- A toy quadcopter sends out infrared flashes of 940 nm and listens for echoes from walls. This part gathers echoes from all round and leads them to the one receiver inside.
- Datum: outer face of the belly, z up.
- The belly has a straight bore of 4.3 mm, from z 0 to 2.9. The part goes in from below.
- The receiver looks straight down on the bore's axis. Its lens is 3.4 mm across and ends at z 10.1.
- Echoes arrive level, below the belly.
- The ground is at z -17.4 when the craft stands on its legs; leave at least 10 mm for carpet and grass.
- Daylight and room lamps should disturb it as little as possible.
- 200,000 a year.

Level light has to turn upward from every direction, and a cone does that. The rod's lower end has a hollow cone of 45°, 3.6 mm across at its mouth. Rays enter through the rod's side, meet the cone from within and go up. Polycarbonate reflects totally beyond 39°, so a polished surface is enough and needs no coating.

The part is injection moulded in a polished steel mould, in polycarbonate with a dark tint that passes infrared and holds back visible light.

Below the belly the rod is 4.4 mm thick and reaches down to z -5.4. That puts the cone in the open and leaves 12 mm to the ground. Above, it is 4.2 mm thick, slides into the 4.3 mm bore and ends at z 9.6, 0.5 mm short of the lens.

A flange of 6.6 x 1 mm sets the depth and is cemented to the belly. Parting line and gate lie there too, away from the light's path.

The part in build123d (millimetres):

```python
"""Light guide."""

import functools
import math
from build123d import *

DRAFT = 0.7  # degrees
LEAN = math.tan(math.radians(DRAFT))
GUIDE_D, GUIDE_Z, GUIDE_TOP, GUIDE_CONE_R, GUIDE_FLANGE_D, GUIDE_FLANGE_T = 4.2, 12, 27, 1.8, 6.6, 1
BELLY_Z = 17.4
UP = (Align.CENTER, Align.CENTER, Align.MIN)


def post(d, root, tip, mode=Mode.ADD, lean=LEAN):
    """A round boss or core pin, d across at the height root, that narrows toward the height tip."""
    small = d / 2 - lean * abs(tip - root)
    with Locations((0, 0, min(root, tip))):
        if not lean:
            Cylinder(d / 2, abs(tip - root), align=UP, mode=mode)
        else:
            Cone(*((d / 2, small) if tip > root else (small, d / 2)), abs(tip - root), align=UP, mode=mode)


@functools.cache
def make_light_guide():
    """Looks out all round below the belly: its polished cone mirrors level rays up the rod to the receiver.

    Heights here are from the ground: the belly's outer face, the brief's z 0, is at z = 17.4.
    """
    with BuildPart() as guide:
        post(GUIDE_FLANGE_D, BELLY_Z, BELLY_Z - GUIDE_FLANGE_T)
        post(GUIDE_D + 0.2, BELLY_Z - GUIDE_FLANGE_T, GUIDE_Z)
        post(GUIDE_D, BELLY_Z, GUIDE_TOP)
        post(2 * GUIDE_CONE_R, GUIDE_Z, GUIDE_Z + GUIDE_CONE_R - 0.1, Mode.SUBTRACT, lean=1)
    return guide.part


result = make_light_guide()
```
